This piece closes the rear of an oil-filled underwater actuator and carries its circuit board. The oil is kept at sea pressure, down to 3,000 m.

From the housing's rear face: the housing is 144 mm outside with a 110 mm bore, which narrows from 112 mm over its first 3 mm to lead the O-ring in, and four M6 threads on a radius of 64 mm, at 45 degrees to the upright. A bearing carrier lies 11 mm inside the bore and must be held there. A brake, 70 mm in diameter, sticks out 9 mm behind the face. The board, 92 mm in diameter with three M3 holes on a radius of 41 mm, one of them straight above the axis, must lie 24 mm behind the face, so that its sensor reads a magnet on the shaft; it needs 6 mm free at its back. An M16 x 1.5 connector with a 12 mm reach goes 18 mm above the axis and an M10 x 1 oil compensator with a 10 mm reach 29 mm below. Outside the cap the connector is 26 mm wide and the compensator 64 mm. Yearly need: 21.

With equal pressure inside and out, the walls carry almost nothing. The floor is 12 mm thick because the connector needs that much thread. 6061 turns well and is hard anodised against sea water.

A spigot enters the housing by 11 mm and ends against the bearing carrier, so closing the cap also holds the carrier. The spigot has a groove of 105.2 mm root diameter: in the 110 mm bore that leaves 2.4 mm for a 3 mm O-ring, a 20 per cent squeeze.

The inside is bored to 98 mm, which gives the board 3 mm all round and leaves 3.6 mm of wall under the groove. The board lies on a step 24 mm behind the joint, and a 70 mm recess below it makes room for its back. The board covers this recess all round, and the compensator opens into it. On a plain step the oil can only seep past under the board's rim, and on the way up it presses the board down like a valve, so equal pressure is not assured. Two slots are therefore milled across the step, 6 mm wide and 3 mm deep, each midway between two board screws. They run from the recess to 2.5 mm past the board's edge, where they open into the 98 mm bore, and stop 0.5 mm short of its wall. Four countersunk M6 screws run the cap's length and stay clear of both fittings.

CAD program (build123d, mm):

```python
"""Servo cap. Z runs forward along the axis, with the housing's rear face at z = -190, and Y points up."""

import math
from collections import namedtuple
from build123d import *

SERVO_D = 144
SERVO_BORE = 110
SERVO_BOLTS = 64
SERVO_REAR = -190
SERVO_END = -232
BRAKE_Z = -179
SERVO_BOARD_Z = -214
SERVO_BOARD_SCREW = 41
SERVO_PORT, OIL_PORT = (0, 18), (0, -29)
SERVO_RECESS = 70
OIL_SLOT = (39.5, 18, 6, 3)  # radius of its middle, length, width, depth
PITCH = {3: 0.5, 4: 0.7, 5: 0.8, 6: 1, 8: 1.25, 10: 1.5, 12: 1.75, 16: 2, 20: 2.5, 24: 3, 36: 4}
CLEARANCE = {3: 3.4, 4: 4.5, 5: 5.5, 6: 6.6, 8: 9, 10: 11, 12: 13.5, 20: 22}
SUNK_HEAD = 2.24
SUNK_DEPTH = 0.2
Z = Vector(0, 0, 1)
Bore = namedtuple("Bore", "at along d depth tap tap_depth pitch sink ream", defaults=(0, 0, 0, 0, 0))


def clear(at, along, m, thick, sunk=False):
    """A clearance hole for an M screw, countersunk for ISO 10642 if asked."""
    return Bore(Vector(at), Vector(along), CLEARANCE[m], thick + m / 2 + 1, sink=round(SUNK_HEAD * m + 2 * SUNK_DEPTH, 2) * sunk)


def tapped(at, along, m, length, pitch=0):
    """A tapped hole, drilled three pitches deeper than its thread."""
    pitch = pitch or PITCH[m]
    return Bore(Vector(at), Vector(along), round(m - pitch + 0.01, 1), length + 3 * pitch, m, length, pitch)


def through(at, along, m, thick, pitch=0):
    return tapped(at, along, m, thick + 2 * (pitch or PITCH[m]), pitch)


def spun(points):
    """The solid that a half section of (radius, z) points gives about Z."""
    return Solid.revolve(Face(Wire.make_polygon([(r, 0, z) for r, z in points])), 360, Axis.Z)


def drill(holes):
    """Cuts the holes from the piece that is being built."""
    cutters = []
    for h in holes:
        r, mouth = (h.ream or h.d) / 2, (h.tap or h.ream or h.d) / 2
        points = [(h.sink / 2, -2), (h.sink / 2, 0), (mouth, h.sink / 2 - mouth)] if h.sink else [(mouth, -2)]
        points += [(mouth, h.tap_depth), (r, h.tap_depth)] if h.tap else []
        cutters.append(spun([(0, -2), *points, (r, h.depth), (0, h.depth + 0.6 * r)]).moved(Location(Plane(h.at, z_dir=h.along))))
    if cutters:
        add(cutters, mode=Mode.SUBTRACT)


def finished(builder, holes=(), **features):
    """The built piece, with its holes and other features noted on it."""
    piece = builder.part
    piece.holes = list(holes)
    for key, value in features.items():
        setattr(piece, key, value)
    return piece


def steps(rows, inside=False, lead=0.5):
    """A turned contour from rows (diameter, from z, to z[, diameter at the end]), z rising, with a lead-in chamfer on each outer corner."""
    out, way = [], -1 if inside else 1
    for i, (d, z0, z1, *taper) in enumerate(rows):
        r0, r1 = d / 2, (taper[0] if taper else d) / 2
        before = (rows[i - 1][3] if len(rows[i - 1]) > 3 else rows[i - 1][0]) / 2 if i else r0 - way * 9
        after = rows[i + 1][0] / 2 if i + 1 < len(rows) else r1 - way * 9
        c0, c1 = (min(lead, way * (r - other)) if r and not taper else 0 for r, other in ((r0, before), (r1, after)))
        out += [(r0 - way * c0, z0), (r0, z0 + c0)] if c0 > 0 else [(r0, z0)]
        out += [(r1, z1 - c1), (r1 - way * c1, z1)] if c1 > 0 else [(r1, z1)]
    return [p for i, p in enumerate(out) if not i or math.dist(p, out[i - 1]) > 1e-6]


def turned(outer, inner=(), grooves=(), threads=(), holes=(), cuts=(), lead=0.5):
    """A piece turned about Z. grooves: (root diameter, from, to[, inside]); threads: (male, diameter, pitch, from, to); cuts: milled or broached rooms."""
    low, high = outer[0][1], outer[-1][2]
    outside, inside = steps(outer, lead=lead), steps(inner, True, lead) if inner else [(0, low), (0, high)]
    with BuildPart() as part:
        with BuildSketch(Plane.XZ):
            Polygon(*outside, *inside[::-1], align=None)
            for d, z0, z1, *within in grooves:
                with Locations((d / 2, z0)):
                    Rectangle(6 if within else 200, z1 - z0, align=(Align.MAX if within else Align.MIN, Align.MIN), mode=Mode.SUBTRACT)
        revolve(axis=Axis.Z)
        if cuts:
            add(list(cuts), mode=Mode.SUBTRACT)
        drill(holes)
    return finished(part, holes, outside=outside, inside=inside, grooves=list(grooves), threads=list(threads))


def circle_of(radius, count, start=0, z=0):
    return [Vector(radius, 0, z).rotate(Axis.Z, start + 360 * i / count) for i in range(count)]


SERVO_SPIGOT, SERVO_GROOVE = SERVO_BORE - 0.06, SERVO_BORE - 4.8
CAP_RING_Z = SERVO_REAR + 5

inner = [(0, SERVO_END, SERVO_BOARD_Z - 6), (SERVO_RECESS, SERVO_BOARD_Z - 6, SERVO_BOARD_Z), (98, SERVO_BOARD_Z, BRAKE_Z)]
holes = [clear(p, Z, 6, SERVO_REAR - SERVO_END, True) for p in circle_of(SERVO_BOLTS, 4, 45, SERVO_END)] + [tapped(p, -Z, 3, 9) for p in circle_of(SERVO_BOARD_SCREW, 3, 90, SERVO_BOARD_Z)]
holes += [through((*SERVO_PORT, SERVO_END), Z, 16, 12, 1.5), through((*OIL_PORT, SERVO_END), Z, 10, 12, 1)]

# The oil's way past the board: two slots across the step, each midway between two board screws
middle, length, width, depth = OIL_SLOT
with BuildPart() as slot:
    with BuildSketch(Plane.XY.offset(SERVO_BOARD_Z - depth)):
        with Locations((middle, 0)):
            SlotOverall(length, width)
    extrude(amount=depth + 1)

result = turned([(SERVO_D, SERVO_END, SERVO_REAR), (SERVO_SPIGOT, SERVO_REAR, BRAKE_Z)], inner, [(SERVO_GROOVE, CAP_RING_Z - 2, CAP_RING_Z + 2)], holes=holes,
                cuts=[Rot(0, 0, turn) * slot.part for turn in (30, 150)])
```
